A servo's last gear and its output shaft, in one. Heights in mm from the wheel's underside; neutral faces +x.

- Driven at −x by 8 teeth, module 0.35, 20 degrees, shift 0.35, centre distance 5.72, up to height 3.9; reduction 3:1.
- Sensor shaft from below: 1.5 across, ends at 4.15, flat 0.3 deep toward −x from 1.8 up. It must follow without play.
- Rests on a pinion end 3.2 across.
- Bearing sleeve: bore 5.26, outside 7, from 4.15 to 6.25. End play 0.15.
- Stop faces at ±114.5 degrees, heights 4.15 to 5.2, out to radius 4.7; travel 92 each way.
- Housing round wheel and stops: inside radius 4.7, open toward the driving pinion; roof at 5.2.
- Arms: 40-tooth spline, 4.8 over tips, 0.15 deep, from 6.65 to 8.75, held by a 2 x 4 tapping screw.
- 0.069 N m, 0.098 at stall; 50 N push from above.
- 200,000 a year.

Wheel, journal and spline share one axis, and moulding them together in PA6 keeps them on it. The 24 teeth carry 0.098 / 0.00429 = 23 N at stall, over a 3.9 mm face.

A 5.2 mm journal runs in the sleeve with 0.06 mm of play. Below it, a 6.4 mm collar ends at 4.0 mm and takes upward thrust, 0.15 mm short of the sleeve.

The stop lug stands on top of the wheel, 45 degrees wide: 92 + 22.5 = 114.5. It fills three tooth gaps that never reach the mesh at this travel. It starts at radius 3.65 mm, outside the sleeve.

The sensor's seat is round for 2 mm, which guides the shaft, then pinches the flat by about 0.04 mm to take out play. The screw's 1.6 mm pilot is 3.8 mm deep and leaves 0.8 mm of plastic above the seat. The underside is cored by a ring 2 mm deep. The spline's ends taper, to start an arm easily.

The part in CadQuery (millimetres):

```python
"""Output gear."""

from math import acos, cos, degrees, pi, radians, sin, tan
import cadquery as cq

WALL = 1.05
INNER_R = 0.3
TURRET_TOP = 27.5
LEAD_IN, EASE = 0.3, 0.1  # chamfers that guide a piece in; small breaks and gaps
PRESS = 0.99  # a moulded bore that grips metal is 1% under its size
PRESSURE_ANGLE, ROOT_ROUNDING = 20, 0.3  # the rounding reaches at least so many modules up from the root; on this wheel it goes to the base circle, 0.53 modules
WHEEL_THINNING = 0.005
OUTPUT_WHEEL = (0.35, 24, -0.05, 1.05, 1.2)
FACE_1, FACE_2, FACE_3, OUTPUT_FACE = 0.7, 1, 2, 3.9
WHEEL_GAP, END_PLAY = 0.35, 0.15  # between wheels that overlap; of each stack of gears
THRUST_H = 0.1  # ring on a gear's upper end
GEAR_1_Z = 16.5  # the gears' undersides
GEAR_2_Z = GEAR_1_Z + FACE_1 + WHEEL_GAP
GEAR_3_Z = GEAR_2_Z + FACE_2 + WHEEL_GAP
OUTPUT_Z = GEAR_3_Z + FACE_3 + WHEEL_GAP
STACK_TOP = OUTPUT_Z + OUTPUT_FACE + THRUST_H
SHAFT_TOP = 30
JOURNAL_D = 5.2
JOURNAL_TOP = 27.9
BEARING_D = 7
COLLAR_D = 6.4
SPLINE_TEETH, SPLINE_D, SPLINE_DEPTH = 40, 4.8, 0.15
SPLINE_CHAMFER = (0.25, 0.4)  # across and along
OUTPUT_RECESS = (3.4, 5.6, 2)  # inside and outside diameter, depth
LUG_R = 4.5
LUG_ANGLE = 3 * 360 / OUTPUT_WHEEL[1]
SEAT_ROUND, SEAT_PINCH = 2, 0.03  # the seat is round at its mouth, and pinches the flat beyond, so that it has no play
POT_SHAFT_D = 1.5
POT_FLAT = 0.3
POT_SHAFT_TOP = 25.4
HORN_SCREW_D = 2
HORN_PILOT_D, HORN_PILOT_DEPTH = 1.6, 3.8


def tip_radius(gear):
    module, teeth, shift, addendum, _ = gear
    return module * (teeth / 2 + shift + addendum)


def root_radius(gear):
    module, teeth, shift, _, dedendum = gear
    return module * (teeth / 2 + shift - dedendum)


def toothed(gear, z, mate):
    """Involute teeth with fully rounded roots. The wheel turns a gap toward its mate's side."""
    module, teeth, shift, *_ = gear
    involute = lambda angle: tan(angle) - angle
    alpha, step = radians(PRESSURE_ANGLE), 360 / teeth
    base, tip, root = module * teeth / 2 * cos(alpha), tip_radius(gear), root_radius(gear)
    foot = max(base, root + ROOT_ROUNDING * module)
    thickness = pi / 2 + 2 * shift * tan(alpha) - WHEEL_THINNING / module
    half = lambda r: degrees(thickness / teeth + involute(alpha) - involute(acos(base / r)))
    at = lambda r, angle: (r * cos(radians(angle)), r * sin(radians(angle)))
    flank = [foot + part * (tip - foot) for part in (0, 0.15, 0.4, 0.7, 1)]
    outline = cq.Workplane("XY", origin=(0, 0, z))
    for k in range(teeth):
        middle = mate + (k + 0.5) * step
        outline = (
            outline.spline([at(r, middle - half(r)) for r in flank])
            .lineTo(*at(tip, middle + half(tip)))
            .spline([at(r, middle + half(r)) for r in flank[::-1]])
            .threePointArc(at(root, middle + step / 2), at(foot, middle + step - half(foot)))
        )
    return outline.close()


def splined(d, z):
    """The serration of the output shaft and the horn, d over its tips."""
    step = 360 / SPLINE_TEETH
    tooth = [(d / 2 - SPLINE_DEPTH, -0.4), (d / 2, -0.1), (d / 2, 0.1), (d / 2 - SPLINE_DEPTH, 0.4)]
    points = [(r * cos(radians((k + part) * step)), r * sin(radians((k + part) * step)))
              for k in range(SPLINE_TEETH) for r, part in tooth]
    return cq.Workplane("XY", origin=(0, 0, z)).polyline(points).close()


def turned(points, angle=360):
    """A body of revolution about the shaft's axis, from its section in (r, z)."""
    return cq.Workplane("XZ").polyline(points).close().revolve(angle, (0, 0), (0, 1))


lug_top, top, seat_r = TURRET_TOP - WALL - END_PLAY - EASE - OUTPUT_Z, SHAFT_TOP - OUTPUT_Z, POT_SHAFT_D * PRESS / 2

gear = (
    toothed(OUTPUT_WHEEL, 0, 180).extrude(OUTPUT_FACE)
    .union(cq.Workplane("XY").circle(COLLAR_D / 2).extrude(STACK_TOP - OUTPUT_Z))
    .union(cq.Workplane("XY").circle(JOURNAL_D / 2).extrude(JOURNAL_TOP - OUTPUT_Z))
    .faces(">Z").edges().chamfer(EASE)
    .union(splined(SPLINE_D, JOURNAL_TOP - OUTPUT_Z).extrude(SHAFT_TOP - JOURNAL_TOP))
)

# The teeth's ends taper into the horn
across, along = SPLINE_CHAMFER
gear = gear.cut(turned([
    (SPLINE_D / 2 - across, top),
    (SPLINE_D / 2 + across, top - 2 * along),
    (SPLINE_D / 2 + across, top),
]))

# Pilot hole for the horn's screw
gear = gear.cut(turned([
    (0, top - HORN_PILOT_DEPTH),
    (HORN_PILOT_D / 2, top - HORN_PILOT_DEPTH),
    (HORN_PILOT_D / 2, top - LEAD_IN),
    (HORN_SCREW_D / 2, top),
    (0, top),
]))

# Stop lug; it stands in three tooth gaps that never come into mesh
lug_inner = BEARING_D / 2 + END_PLAY
lug = turned([(lug_inner, 0), (LUG_R, 0), (LUG_R, lug_top), (lug_inner, lug_top)], LUG_ANGLE)
gear = gear.union(lug.rotate((0, 0, 0), (0, 0, 1), -LUG_ANGLE / 2))

# Cored underside, and the seat on the potentiometer's flat
recess = (
    cq.Workplane("XY")
    .circle(OUTPUT_RECESS[1] / 2)
    .circle(OUTPUT_RECESS[0] / 2)
    .extrude(OUTPUT_RECESS[2])
    .faces(">Z").edges().fillet(INNER_R)
)
gear = gear.cut(recess)

seat_top = POT_SHAFT_TOP - OUTPUT_Z
ramp = turned([  # ramp onto the flat
    (0, SEAT_ROUND),
    (seat_r - EASE, SEAT_ROUND),
    (seat_r - POT_FLAT - EASE, SEAT_ROUND + LEAD_IN),
    (0, SEAT_ROUND + LEAD_IN),
])
flat = (
    cq.Workplane("XY", origin=(POT_FLAT + SEAT_PINCH - 3 * seat_r, 0, SEAT_ROUND))
    .box(2 * seat_r, 4 * seat_r, seat_top, centered=(False, True, False))
    .cut(ramp)
)
seat = turned([
    (0, 0),
    (seat_r + EASE, 0),
    (seat_r, LEAD_IN),
    (seat_r, seat_top),
    (0, seat_top),
]).cut(flat)
gear = gear.cut(seat)

result = gear
```
